This part is the top of an exoskeleton's left shank: it turns on the knee and takes the knee gear's output, 100 Nm. Two a year.

From the knee axis and the gear's output face, X backward, Y up, Z outward, angles from X toward Y; stay between Z = -22.5 and -38.

- Crossed roller bearing, 65 x 10 mm, outer face at Z = -22.8, clamped by a ring with six M3 on 76 mm.
- Gear output at (0, -112): a spacer with a 66 mm spigot comes to Z = -23; twelve M4 screws on 76 mm from 15°.
- Thigh post, 16 mm with buffer, at radius 65: it stops the knee at 150° and 45° with 180 Nm.
- A 12 mm stop pin at (-9.5, -56).
- Two 22 mm potentiometers with M10 bushes: at (24.4, -60.3), body outward, and at (37.3, -165.2), body inward.
- Shank bar on the outer face: M5 at X = 24 and 40, Y = -187, -202 and -247; it must also fit 15 and 30 mm lower.
- Cuff clamp: four M5 round (-55, -108), 11 x 23 mm apart.
- Electronics box: M4 at (-24, -196) and (-24, -226).
- Gear guard: M3 at radius 65, at 250° and 272°.

Nearly every neighbour bolts flat to this part, so it is one plate, milled from 7075 with the bearing's seat and the gear's pilot in one set-up. That keeps the two axes parallel and 112 mm apart.

It is 12 mm thick. The bearing's seat is 9.8 mm deep, so the ring stands 0.2 mm proud and its retainer really clamps it; 2.2 mm remain as the lip behind it. That depth gets its own tolerance.

Round the knee the rim is cut back to 48 mm radius, so the thigh's post can pass from 45° to 150°. It ends in 8 mm hollows that fit the buffer.

Each potentiometer sits on a 3 mm web with a small hole for its peg, which keeps the case from turning. The inward one also has an 18 mm recess for its nut.

Two columns of seven M5 threads at 15 mm pitch, down to Y = -277, give the bar its three positions. An ear in front carries the cuff's clamp, and a window between the screw groups saves weight.

CAD program (build123d, mm):

```python
"""Shank plate left. Knee bearing, output of the knee gear, the stop pin, both potentiometers; its rows of threads set the shank's length."""

from math import asin, atan2, copysign, cos, degrees, hypot, radians, sin, sqrt
from build123d import *

KNEE_FLEXION = 105
LEAD = 0.5
PRESS = 0.03
BEARING_PRESS = 0.01
CLEAR = {3: 3.4, 4: 4.5, 5: 5.5, 6: 6.6}
OUTPUT_PILOT_D = 66
GEAR_SCREWS = 12
OUTPUT_CIRCLE = 76
OUTPUT_PLATE = (-35, -23)  # inner and outer face of this plate
DRIVE_SPACING = 112
LEVER_RANGE = (-16, KNEE_FLEXION + 1)  # degrees that the eyes of the gear's link travel round this plate; 16 past straight holds a straight knee with 94 Nm
LINK_RADIUS = 58.5
LINK_ANGLE = 180 + sum(LEVER_RANGE) / 2
LINK_EYE_R = 11.5
BEARINGS = {"Shank": (40, 65, 10, 58), "Thigh": (50, 80, 13, 73)}  # bore, outside, width, and bore of the lip behind it
RETAINER_CIRCLE = 76
NIP = 0.2
STOP_RADIUS = 65
STOP_ANGLE = 150
POST_D = 12
BUFFER_D = 16
MODULE = 1
SECTOR_TEETH = 114
PINION_TEETH = 16
POT_RADIUS = MODULE * (SECTOR_TEETH + PINION_TEETH) / 2
POT_D = 22
POT_THREAD = (10, 0.75)
POT_FACE = -32
POT_PEG_D = 2
POT_PEG_R = 7.5
POT_WEB = 3
POT_NUT_ROOM = 18
KNEE_POT = 292
LEVER_POT = 305
GUARD_SCREW_ANGLES = (250, 272)
LENGTH_STEP = 15
SHANK_RIM_R = 48
SHANK_BAR_X = (14, 50)
SHANK_SCREW_X = (24, 40)
SHANK_SCREW_Y = (-187, -202, -247)
CLAMP_SCREW_X = 11.5
CLAMP_ROWS = {"Rod": (0,), "Leg": (-5.5, 5.5)}  # screws of the clamp on the cuff, and of that on the leg
CUFFS = {"Thigh": dict(clamp=(-56, 262), angle=230, reach=81, across=182, out=95, radius=80, height=70, hook=120),
         "Shank": dict(clamp=(-55, -108), angle=180, reach=50, across=135, out=103, radius=66, height=80, hook=100)}
SHANK_BOX_SCREWS = ((-24, -196), (-24, -226))


def polar(radius, angle, *more, about=(0, 0)):
    return (about[0] + radius * cos(radians(angle)), about[1] + radius * sin(radians(angle)), *more)


def ring(diameter, count, first=0.0, about=(0, 0)):
    return [polar(diameter / 2, first + 360 * k / count, about=about) for k in range(count)]


def grid(xs, ys):
    return [(x, y) for y in ys for x in xs]


def heading(a, b):
    """The direction of the tangent from one circle (x, y, r) to the next."""
    return degrees(atan2(b[1] - a[1], b[0] - a[0]) - asin((b[2] - a[2]) / hypot(b[0] - a[0], b[1] - a[1])))


def winding(circles, first, last, z=0.0):
    """Arcs and straights anticlockwise round circles (x, y, r), from one heading to another; a negative r is passed clockwise."""
    rim = lambda c, way: polar(c[2], way - 90, z, about=c)
    ways, edges = [first, *map(heading, circles, circles[1:]), last], []
    for here, after, come, go in zip(circles, [*circles[1:], None], ways, ways[1:]):
        sweep = (go - come) % 360 if here[2] > 0 else -((come - go) % 360)
        edges.append(Edge.make_three_point_arc(rim(here, come), rim(here, come + sweep / 2), rim(here, go)))
        edges += [Edge.make_line(rim(here, go), rim(after, go))] if after else []
    return edges


def belt(circles, z=0.0):
    """The face inside a belt laid anticlockwise round circles (x, y, r); a negative r is a hollow."""
    closing = heading(circles[-1], circles[0])
    edges = winding(circles, closing, closing, z)
    return Face(Wire([*edges, Edge.make_line(edges[-1] @ 1, edges[0] @ 0)]))


def slab(xs, ys, radius, z=0.0):
    """A rectangle with round corners."""
    (x0, x1), (y0, y1) = xs, ys
    return belt([(x0 + radius, y0 + radius, radius), (x1 - radius, y0 + radius, radius), (x1 - radius, y1 - radius, radius), (x0 + radius, y1 - radius, radius)], z)


def half(*points):
    """Half a section for revolving about Z, from (r, z) or (r, z, chamfer)."""
    spots, out = [Vector(p[0], 0, p[1]) for p in points], []
    for k, (p, v) in enumerate(zip(points, spots)):
        out += [v + (spots[n % len(spots)] - v).normalized() * p[2] for n in (k - 1, k + 1)] if len(p) > 2 else [v]
    return Face(Wire.make_polygon(out))


def discs(points, diameter, z):
    return [Face(Wire.make_circle(diameter / 2, Plane((*p[:2], z)))) for p in points]


def holes(points, diameter, z0=-100, z1=100):
    extrude(discs(points, diameter, z0), amount=z1 - z0, dir=(0, 0, 1), mode=Mode.SUBTRACT)


def sink(places, *section):
    """Cuts a round hollow of that half section at each place."""
    tool = Solid.revolve(half(*section), 360, Axis.Z)
    add([tool.moved(p if isinstance(p, Location) else Pos(*p[:2])) for p in places], mode=Mode.SUBTRACT)


def seat(points, diameter, mouth, floor):
    """A bore with a lead-in at its mouth."""
    r = diameter / 2
    sink(points, (0, mouth), (r + LEAD, mouth), (r, mouth + copysign(LEAD, floor - mouth)), (r, floor), (0, floor))


def raise_(face, height, mode=Mode.ADD):
    extrude(face, amount=height, dir=(0, 0, 1), mode=mode)


ORIGIN = [(0, 0)]
LOWER_AXIS = (0, -DRIVE_SPACING)
LAST_EYE = polar(LINK_RADIUS, LINK_ANGLE - LEVER_RANGE[0])  # one of the link's eyes meets the stop pin's buffer at each end of that travel
LEVER_STOP = (LAST_EYE[0] + sqrt((LINK_EYE_R + BUFFER_D / 2) ** 2 - (LAST_EYE[1] + DRIVE_SPACING / 2) ** 2), -DRIVE_SPACING / 2)
RETAINER_HOLES = ring(RETAINER_CIRCLE, 6)
GUARD_SCREWS = [polar(POT_RADIUS, a) for a in GUARD_SCREW_ANGLES]
SHANK_BEARING_Z = (OUTPUT_PLATE[1] + NIP - BEARINGS["Shank"][2], OUTPUT_PLATE[1] + NIP)


def clamp_holes(cuff, rows=(0,)):
    angle = CUFFS[cuff]["angle"]
    return [polar(CLAMP_SCREW_X, angle + a, about=polar(row, angle, about=CUFFS[cuff]["clamp"])) for row in rows for a in (-90, 90)]


def stop_notch(first, last, rim):
    """Circles of a rim that is cut back for a stop post, which travels between the two angles."""
    lug = lambda angle: polar(STOP_RADIUS + 3, angle, 4)
    rest = lambda angle: polar(STOP_RADIUS, angle, -BUFFER_D / 2)
    return [lug(first - 11), rest(first), (0, 0, rim), rest(last), lug(last + 11)]


def output_mount(axis):
    """Pilot bore and bolt circle for an output spacer."""
    seat([axis], OUTPUT_PILOT_D, OUTPUT_PLATE[1], OUTPUT_PLATE[0])
    holes(ring(OUTPUT_CIRCLE, GEAR_SCREWS, 15, axis), CLEAR[4])


def pot_mount(point, angle, face):
    """A web for a potentiometer that comes from that face, with holes for its bush and its peg, and room for its nut's spanner."""
    holes([point], POT_D + 2, face, POT_FACE)
    holes([point], POT_THREAD[0] + 0.2)
    holes([polar(POT_PEG_R, angle, about=point)], POT_PEG_D)
    if face < POT_FACE:
        holes([point], POT_NUT_ROOM, POT_FACE + POT_WEB, OUTPUT_PLATE[1])


def bearing_mount(bearing, mouth, floor):
    _, outside, _, lip = BEARINGS[bearing]
    seat(ORIGIN, outside - BEARING_PRESS, mouth, floor)
    holes(ORIGIN, lip)


KNEE_POT_AT, LEVER_POT_AT = polar(POT_RADIUS, KNEE_POT), polar(POT_RADIUS, LEVER_POT, about=LOWER_AXIS)

with BuildPart() as piece:
    (upper, lower), back = sorted(clamp_holes("Shank"), key=lambda p: -p[1]), SHANK_BAR_X[1] - 8
    raise_(belt([*stop_notch(STOP_ANGLE - KNEE_FLEXION, STOP_ANGLE, SHANK_RIM_R), (-60, -45, -28), (upper[0] - 3, upper[1], 9), (lower[0] - 3, lower[1], 9), (-50, -143, -15),
                 (-26, -230, 8), (22, -278, 8), (back, -278, 8), (62, -190, -12), (*LEVER_POT_AT, 16), (60, -118, -12), (62, -10, -14)], OUTPUT_PLATE[0]), OUTPUT_PLATE[1] - OUTPUT_PLATE[0])
    raise_(slab((-14, 12), (-232, -168), 10, OUTPUT_PLATE[0]), OUTPUT_PLATE[1] - OUTPUT_PLATE[0], Mode.SUBTRACT)
    bearing_mount("Shank", OUTPUT_PLATE[1], SHANK_BEARING_Z[0])
    holes(RETAINER_HOLES + GUARD_SCREWS, 3)
    seat([LEVER_STOP], POST_D - PRESS, *OUTPUT_PLATE[::-1])
    output_mount(LOWER_AXIS)
    pot_mount(KNEE_POT_AT, KNEE_POT, OUTPUT_PLATE[1])
    pot_mount(LEVER_POT_AT, LEVER_POT, OUTPUT_PLATE[0])
    holes(grid(SHANK_SCREW_X, [SHANK_SCREW_Y[0] - k * LENGTH_STEP for k in range(7)]), 5)
    holes(clamp_holes("Shank", CLAMP_ROWS["Leg"]), 5)
    holes(SHANK_BOX_SCREWS, 4)

result = piece.part
```
